Four arms of a small quadcopter meet at the frame's centre, and this part locates their inner ends so that each can be drawn straight outward and replaced alone. Measured from the centre, the arms lie on the two diagonals, are 6 mm thick and 13.2 mm wide, and are bolted at 36 mm; their inner ends will be cut to suit this part, a flat plate closes on it above and below, four M3 screws pass through on a 30.5 mm square, and M3 screws on a 20 mm square must also be able to pass. Each arm carries 17 N upward at 123 mm and is driven inward or sideways in crashes; 500 are needed a year.

The part must centre four arms, yet let each leave along its own diagonal. That suggests a cross with four wedges, each entering a fork in an arm. The wedges narrow from 8.4 to 6.8 mm over 21.8 mm, about 2° a side, so an arm slides on freely and seats without side play to speak of.

I rout it from 6 mm 7075-T6 sheet. It is as thick as the arms, so both plates bear on everything at once.

The 30.5 mm square puts its screws 21.6 mm out on the diagonals, inside the wedges, with about 2 mm of metal on each side of a 3.2 mm hole. The wedges end at 26 mm, well short of the arm bolts. A 3.4 mm slot along each wedge saves weight, and its outer end lies on the 20 mm square, so it also passes those screws. The inside corners between the wedges have a 1.7 mm radius for a 3 mm cutter.

The model, in FreeCAD:

```python
"""Centre block."""

import math
import FreeCAD as App
import Part
from FreeCAD import Vector

ARM_T = 6
M3_CLEAR = 3.2
FINGER_END, FINGER_HALF, FINGER_ROOT = 26, 3.4, 4.2  # the centre block's four wedges
STACK_PITCH, SMALL_PITCH = 30.5, 20  # the trade's two square board patterns
POCKET_R = 1.7


def square_of(pitch):
    return [(a * pitch / 2, b * pitch / 2) for a in (-1, 1) for b in (-1, 1)]


def turned(point, angle):
    c, s = math.cos(math.radians(angle)), math.sin(math.radians(angle))
    return (point[0] * c - point[1] * s, point[0] * s + point[1] * c, *point[2:])


def outline(corners):
    """A face through (x, y, corner radius)."""
    points, arcs = [Vector(x, y, 0) for x, y, r in corners], []
    for k, (p, corner) in enumerate(zip(points, corners)):
        r = corner[2]
        back = (points[k - 1] - p).normalize()
        ahead = (points[(k + 1) % len(points)] - p).normalize()
        half = back.getAngle(ahead) / 2
        run = r / math.tan(half)
        middle = p + (back + ahead).normalize() * (r / math.sin(half) - r)
        arcs.append((p + back * run, middle, p + ahead * run))
    edges = []
    for k, (start, middle, end) in enumerate(arcs):
        edges.append(Part.LineSegment(arcs[k - 1][2], start).toShape())
        edges.append(Part.Arc(start, middle, end).toShape())
    return Part.Face(Part.Wire(edges))


STACK = square_of(STACK_PITCH)

# A cross whose four wedges sit in the arms' forks and take the stack screws; its slots end at the small board pattern
finger = [(FINGER_END, -FINGER_HALF, 2), (FINGER_END, FINGER_HALF, 2), (FINGER_ROOT, FINGER_ROOT, POCKET_R)]
block = outline([turned(p, 45 + 90 * k) for k in range(4) for p in finger]).extrude(Vector(0, 0, ARM_T))

holes = [Part.makeCylinder(M3_CLEAR / 2, ARM_T, Vector(x, y, 0)) for x, y in STACK]

slot_end = SMALL_PITCH / math.sqrt(2)
a, b = Vector(FINGER_ROOT, -POCKET_R, 0), Vector(slot_end, -POCKET_R, 0)
c, d = Vector(slot_end, POCKET_R, 0), Vector(FINGER_ROOT, POCKET_R, 0)
slot = Part.Face(Part.Wire([
    Part.LineSegment(a, b).toShape(),
    Part.Arc(b, Vector(slot_end + POCKET_R, 0, 0), c).toShape(),
    Part.LineSegment(c, d).toShape(),
    Part.Arc(d, Vector(FINGER_ROOT - POCKET_R, 0, 0), a).toShape(),
])).extrude(Vector(0, 0, ARM_T))
slots = [slot.rotated(Vector(0, 0, 0), Vector(0, 0, 1), 45 + 90 * k) for k in range(4)]

result = block.cut(holes + slots).removeSplitter()
Part.show(result)
```
